- Task: carry a mower's blade on the engine's crankshaft and drive it.
- Datum: the blade's upper face, z 0, with z up along the shaft.
- Crankshaft: 25 mm, with a key 8 wide and 32 long, centred at z 30 and 3 mm proud. An M10 bolt in its end clamps everything upward.
- Above: a belt pulley whose 42 mm hub face is at z 60.
- A belt guard surrounds the shaft at z 46 to 48, with a 48 mm hole.
- Below: the blade, 4 mm thick, with two 9 mm holes at 29 mm radius for M8 bolts put in from underneath. The holes lie at right angles to the key.
- Torque: 13.5 N m at 3,600 rpm at most.
- Wet grass and grit.
- 500 a year.

The boss is also the spacer between pulley and blade, so its length is exactly 60 mm and both end faces must run true. Turning it from bar gives bore and faces their accuracy cheaply, and free-cutting steel suits that and the tapping.

The upper part is 42 mm in diameter, like the pulley's hub, and passes the guard's hole with 3 mm all round. Below the guard it widens to a flange of 78 mm, 10 mm thick. That gives the blade a broad seat and leaves 6 mm of metal outside the M8 threads.

The two bolts share 13.5 N m at 29 mm radius, about 230 N each. The threads go right through the flange, so no nuts are needed above it.

The keyway is broached from end to end, 3.3 mm deep, and leaves 4.7 mm of wall at its corners. The turned edges are broken by 0.5 mm, and the piece is zinc plated against wet grass.

The model, in FreeCAD:

```python
"""Blade boss."""

import FreeCAD as App
import Part
from FreeCAD import Vector

SHAFT_D = 25
KEYS = {25: (8, 7, 4, 3.3), 17: (5, 5, 3, 2.3)}  # DIN 6885: width, height, depth in shaft and hub
CUT_HEIGHT = 110
BLADE_T = 4
BLADE_BOLT_X = 29
DECK_Z = 208
PULLEY_TOP = DECK_Z - 10
PULLEY_L = 24
PULLEY_HUB_D = 42
BLADE_BOSS_L = PULLEY_TOP - PULLEY_L - CUT_HEIGHT - BLADE_T
BLADE_FLANGE = (78, 10)


def turned(*corners):
    """A solid of revolution about z through corners (radius, z)."""
    points = [Vector(r, 0, z) for r, z in corners]
    face = Part.Face(Part.makePolygon(points + points[:1]))
    return face.revolve(Vector(0, 0, 0), Vector(0, 0, 1), 360)


def block(x, y, z):
    """A box between the limits x, y and z."""
    return Part.makeBox(x[1] - x[0], y[1] - y[0], z[1] - z[0], Vector(x[0], y[0], z[0]))


def keyway(bore, length):
    """The broached slot of a hub, toward +x."""
    width, _, _, depth = KEYS[bore]
    return block((0, bore / 2 + depth), (-width / 2, width / 2), (-length, length))


def blade_boss_profile():
    (flange_d, flange_t), r, bore = BLADE_FLANGE, PULLEY_HUB_D / 2, SHAFT_D / 2
    return [(bore + 0.5, 0), (flange_d / 2 - 0.5, 0), (flange_d / 2, 0.5), (flange_d / 2, flange_t - 0.5), (flange_d / 2 - 0.5, flange_t), (r, flange_t),
            (r, BLADE_BOSS_L - 0.5), (r - 0.5, BLADE_BOSS_L), (bore + 0.5, BLADE_BOSS_L), (bore, BLADE_BOSS_L - 0.5), (bore, 0.5)]


boss = turned(*blade_boss_profile())
boss = boss.cut(keyway(SHAFT_D, BLADE_BOSS_L))
for y in (BLADE_BOLT_X, -BLADE_BOLT_X):
    boss = boss.cut(Part.makeCylinder(8 / 2, BLADE_FLANGE[1], Vector(0, y, 0)))  # M8

result = boss
Part.show(result)
```
